Two bars tie the left and right landing legs of a 59 kg spraying drone together, one at the front and one at the rear, which makes 600 a year. Each end sits in a joint with a 22 mm bore; the bottoms of the two bores are 448 mm apart, and an M4 bolt crosses each joint horizontally, square to the bar, 206.6 mm from the bar's middle. In a hard landing the leaning legs try to spread and pull on the bar with about 110 N, and between the joints it carries a camera or small sensors of up to about 0.1 kg each in 22 mm clips, amid mud, water and spray.

With the joints and clips already at 22 mm, the open choices are material and wall. A tube fills both bores at little mass. I take 6061-T6, which resists wet fields, with a wall of 1 mm.

That is ample. The section is 66 mm², and 57 mm² is left at a bolt hole, so 110 N makes about 2 MPa. On the hole's edges the bolt presses with 110 / (2 × 4 × 1) = 14 MPa.

The bar is sawn to 448 mm, so that it reaches the bottom of both joints. Two 4.3 mm holes pass right through it, 413.2 mm apart, and leave 17.4 mm from their centres to the ends. They are drilled in a jig, because both must line up with joints that are already set by the legs. Nothing is bent, flattened or welded, so a depot can cut a replacement.

CAD program (OpenSCAD, mm):

```openscad
// Crossbar.

$fn = 96;

GEAR_D = 22;
TRACK = 542;
GEAR_LEAN = 13.5;
TEE_SEAT = 15;
BAR_SCREW = 35;
BAR_UP = 126;
BAR_X = TRACK / 2 - BAR_UP * sin(GEAR_LEAN);
BAR_L = 2 * round(BAR_X - TEE_SEAT - 3);
BAR_WALL = 1;
GEAR_HOLE = 4.3;

module bar() {
    difference() {
        rotate([90, 0, 90])
            linear_extrude(BAR_L, center = true)
                difference() {
                    circle(GEAR_D / 2);
                    circle(GEAR_D / 2 - BAR_WALL);
                }
        for (x = [-1, 1])
            translate([x * (BAR_X - BAR_SCREW), 0, 0])
                rotate([-90, 0, 0])
                    cylinder(d = GEAR_HOLE, h = 2 * GEAR_D, center = true);
    }
}

bar();
```
